The lower front edge of an underwater vehicle scrapes along cage guides and ship's decks. It needs a guard on each side of a central gap.

Measure outward from the vehicle's centreline, and up from the ground. The frame's front face is flat from 220 to 825 mm, between heights of 15 and 85, with M8 threads at 300, 520 and 700, all at height 45. A side guard's inner face is at 825, and the two must not press on each other. Under the frame, an HDPE runner ends flush with the frame's front face, from 745 to 825 and from the ground to a height of 15. The screw that holds it in place is 1,440 mm behind that face. The vehicle is built at 20 °C and may stand on a deck at 45 °C. No screw head may stand proud. One pattern should fit both sides, 40 pieces a year.

Polyethylene slides over steel and takes knocks without denting or rusting, so this is a strip of HDPE, 602 × 90 × 25 mm, routed from sheet.

HDPE grows 0.32% against the frame between 20 and 45 °C. The middle hole is round and holds the strip in place. The outer two are slots, drawn out by 0.6 to 0.7 mm each way. The outer end moves about 1 mm, and I leave 3 mm there before the side guard.

A runner that ends flush with the frame has no such gap. Its front end grows forward by 1,440 × 0.0032 = 4.6 mm, so on a hot deck it would push the strip's outer end off the frame. I have asked the runner's designer to cut it back by 6 mm at that end before the two are fitted. That leaves 6 − 4.6 = 1.4 mm between them on a hot deck, and the strip's back can stay flat.

Screws clamped on plastic work loose as it creeps, so the 12 mm holes have room for steel sleeves that take the clamping force. Counterbores 20 mm wide and 8 deep hide the head and the sleeve's flange, 5.4 mm together. The holes run along the middle of the 90 mm height, so the strip can be turned over for the other side. The corners have 10 mm radii, so they don't catch.

The model, in FreeCAD:

```python
"""Bow rail."""

import FreeCAD as App
import Part
from FreeCAD import Vector

SLEEVE, SLEEVE_HOLE = (8.4, 11, 18, 1), 12  # bore, outside, flange and its thickness: an M8 screw clamps it, and not the plastic round it
FRAME_Y = 825  # outer faces of beams, posts and floats
DECK_Z = 45  # middle of the cross beams
NOTCH_Y = 220  # half the gap in the front of the deck
SKIN_T, SKIN_GAP = 25, 3
GROWTH = 0.0032  # of HDPE against the frame, from a 20 C shop to a 45 C deck: its screws stand in slots
RAIL_H, RAIL_T = 90, SKIN_T
SCREW_SEAT = (20, 8)
RAIL_SCREW_Y = (300, 520, 700)
UP = Vector(0, 0, 1)


def slots(points, middle, d, z0, z1):
    """Holes that are drawn out along the line from middle, as far as the plastic grows and shrinks there."""
    shapes = []
    for at in points:
        travel = round((at - middle).Length * GROWTH, 1)
        base = at + UP * z0
        if travel > (SLEEVE_HOLE - SLEEVE[1]) / 2:
            way = (at - middle).normalize()
            side = UP.cross(way) * (d / 2)
            tip = way * (d / 2)
            a, b = base - way * travel, base + way * travel
            wire = Part.Wire([
                Part.Arc(b - side, b + tip, b + side).toShape(),
                Part.LineSegment(b + side, a + side).toShape(),
                Part.Arc(a + side, a - tip, a - side).toShape(),
                Part.LineSegment(a - side, b - side).toShape(),
            ])
            shapes.append(Part.Face(wire).extrude(UP * (z1 - z0)))
        else:
            shapes.append(Part.makeCylinder(d / 2, z1 - z0, base))
    return shapes


def middle_of(points):
    return sum(points, Vector()) * (1 / len(points))


def sunk_slots(screws, middle, thick=SKIN_T):
    """For M8 screws whose heads lie under the +z face."""
    return (slots(screws, middle, SLEEVE_HOLE, 0, thick)
            + slots(screws, middle, SCREW_SEAT[0], thick - SCREW_SEAT[1], thick))


start = NOTCH_Y
end = FRAME_Y - SKIN_GAP

screws = [Vector(u, DECK_Z, 0) for u in RAIL_SCREW_Y]
strip = Part.makeBox(end - start, RAIL_H, RAIL_T, Vector(start, 0, 0))
corners = [e for e in strip.Edges if e.BoundBox.ZLength > RAIL_T / 2]
strip = strip.makeFillet(10, corners)
for hole in sunk_slots(screws, middle_of(screws)):
    strip = strip.cut(hole)

result = strip.removeSplitter()
Part.show(result)
```
